A bevel gear is held on the lower end of an upright shaft by one M4 × 12 countersunk screw, with a 90° head 8.96 across. Your part goes between screw and gear.

Measure down from the floor of the gear's recess. The recess is 12.4 across, and the gear's bore in the middle is 10, with a keyway 3 wide that runs out through the floor and reaches 6.4 from the axis. The shaft's end stops 0.5 above the floor, so the screw can pull the gear up. Another shaft crosses underneath, turning, with its surface 5.25 below the floor; nothing may touch it, the screw head included. The set turns at 5,820 rpm in grease. Loose burrs would end up in the teeth. One per unit, 1,200 units yearly.

The screw head must not stand out towards the crossing shaft, so the part is a thick countersunk disc. At 3 mm thick it holds the whole head: the 9 mm countersink is 2.25 deep and leaves 0.75 of straight 4.5 mm hole. The lower face then clears the crossing shaft by 2.25.

The outside is 12, with 0.2 of play a side in the 12.4 recess. That leaves a rim 1 mm wide bearing on the gear around its 10 mm bore, broken only where the 3 mm keyway runs out, and the shaft's end stays clear above.

It is turned from C45 bar, hole and countersink included, then tumbled so that no burr reaches the grease.

The model, in FreeCAD:

```python
"""Gear washer, drawn upside down: z = 0 is the countersunk face, which looks down in use; the face at z = -3 bears on the recess floor."""

import FreeCAD as App
import Part
from FreeCAD import Vector

WASHER_D, WASHER_T, WASHER_HOLE, WASHER_SINK = 12, 3, 4.5, 9

# 90 degree countersink: as deep as the radius shrinks
sink_depth = (WASHER_SINK - WASHER_HOLE) / 2

washer = Part.makeCylinder(WASHER_D / 2, WASHER_T, Vector(0, 0, -WASHER_T))
hole = Part.makeCylinder(WASHER_HOLE / 2, WASHER_T, Vector(0, 0, -WASHER_T))
sink = Part.makeCone(WASHER_HOLE / 2, WASHER_SINK / 2, sink_depth, Vector(0, 0, -sink_depth))

result = washer.cut(hole).cut(sink)
Part.show(result)
```
